Rear bearing support for a scanner motor; it also limits the rotor's swing. Datum: front face, z rearward.

- Housing: bore Ø10.7, with a shoulder of inner Ø9.8 at z = 0.
- Circuit board: presses on the part at z = 4.95 ±0.02, near the part's edge only, where the board has no copper.
- Bearing: Ø5 x 2.5 from z = 0. Its outer ring must slide.
- Behind it: a 0.15 shim and a wave washer, 3.9 x 4.9, 0.45 high when fitted, pushing with 1.6 N.
- Shaft: Ø1.98, with a cross pin Ø0.8 x 6 at z = 4.3, along y at mid travel. It must stop at ±20° on rubber pads 8 x 1 x 1.2.
- A plastic key 1.8 wide, x = 3.9 to 4.7, and two leads at x = 3.5 enter from the front and leave outwards along +x near the rear.
- Quantity: 6,000 a year.

The sliding ring asks for a true, hard bore, so I turn the seat in 6061-T6 with outside and bore in one chucking, and anodise the bore against fretting. It's cut to 5.01 mm and the coating closes it to size. The outside is 10.68 mm.

The bore is 3.1 mm deep: 2.5 for the bearing, 0.15 for the shim and 0.45 for the washer. The floor has a 3.5 mm hole for the shaft, which leaves the washer a ledge.

Across the back runs a slot 4.8 mm wide and 1.3 deep. With a 1 mm pad on each wall, 1.4 mm is left each side of the axis, and the pin meets it where 3 sin θ + 0.4 cos θ = 1.4, at 20 degrees. The pin has 0.25 mm to the slot's floor and to the board. The floor under the slot is still 0.55 mm thick.

Inside Ø9.5 the back is 0.2 mm lower, so the board touches only the rim. A 2 mm keyway takes the key and leads.

CAD program (CadQuery, mm):

```python
"""Bearing seat. Holds the rear bearing; the board bears on its rim. The slot across its back takes the stop pads, the keyway along +x the plastic key and the leads."""

import cadquery as cq

FIT = 0.02  # play of the outside in the housing; the bore is cut half as much over size, for the anodising to close
END_PLAY = 0.2  # gap to the plastic flange in front of this part, and depth of the recess in its back
LEAD_IN, BREAK = 0.3, 0.1
BODY_L = 26.5
NOSE_WALL = 0.8
LEAD_ANGLE = 30
LEAD_W = 2
BEARING_D = 5
BEARING_W = 2.5
REAR_SEAT_D = BEARING_D + FIT / 2
SEAT_D, SEAT_PROUD, SEAT_RECESS_D = 10.7, 0.05, 9.5
WASHER_FITTED = 0.45
SHIM_T = 0.15
IRON_L = 17.3
FLANGE_T = 0.8
LEAD_HOLE_W = 0.75
LEAD_HOLE_AT = 3.5
STOP_W, STOP_DEPTH, STOP_ANGLE, SEAT_HOLE = 4.8, 1.3, LEAD_ANGLE + 90, 3.5
IRON_Z = NOSE_WALL + BEARING_W
SEAT_Z = IRON_Z + IRON_L + FLANGE_T + END_PLAY
BOARD_Z = BODY_L + SEAT_PROUD
SEAT_L, SEAT_DEPTH = BOARD_Z - SEAT_Z, BEARING_W + SHIM_T + WASHER_FITTED

rim, bore, recess = (SEAT_D - FIT) / 2, REAR_SEAT_D / 2, SEAT_L - END_PLAY
seat = (
    cq.Workplane("XZ")
    .polyline([(bore + LEAD_IN, 0), (rim - BREAK, 0), (rim, LEAD_IN), (rim, SEAT_L), (SEAT_RECESS_D / 2, SEAT_L), (SEAT_RECESS_D / 2, recess),
               (SEAT_HOLE / 2, recess), (SEAT_HOLE / 2, SEAT_DEPTH), (bore, SEAT_DEPTH), (bore, LEAD_IN)])
    .close()
    .revolve(360, (0, 0, 0), (0, 1, 0))
)
stop_slot = (
    cq.Workplane("XY", origin=(0, 0, SEAT_L))
    .transformed(rotate=(0, 0, STOP_ANGLE - LEAD_ANGLE))
    .rect(2 * SEAT_D, STOP_W)
    .extrude(-STOP_DEPTH)
)
keyway = (
    cq.Workplane("XY", origin=(LEAD_HOLE_AT - LEAD_HOLE_W / 2, 0, 0))
    .box(SEAT_D, LEAD_W, SEAT_L, centered=(False, True, False))
)

result = seat.cut(stop_slot).cut(keyway)
```
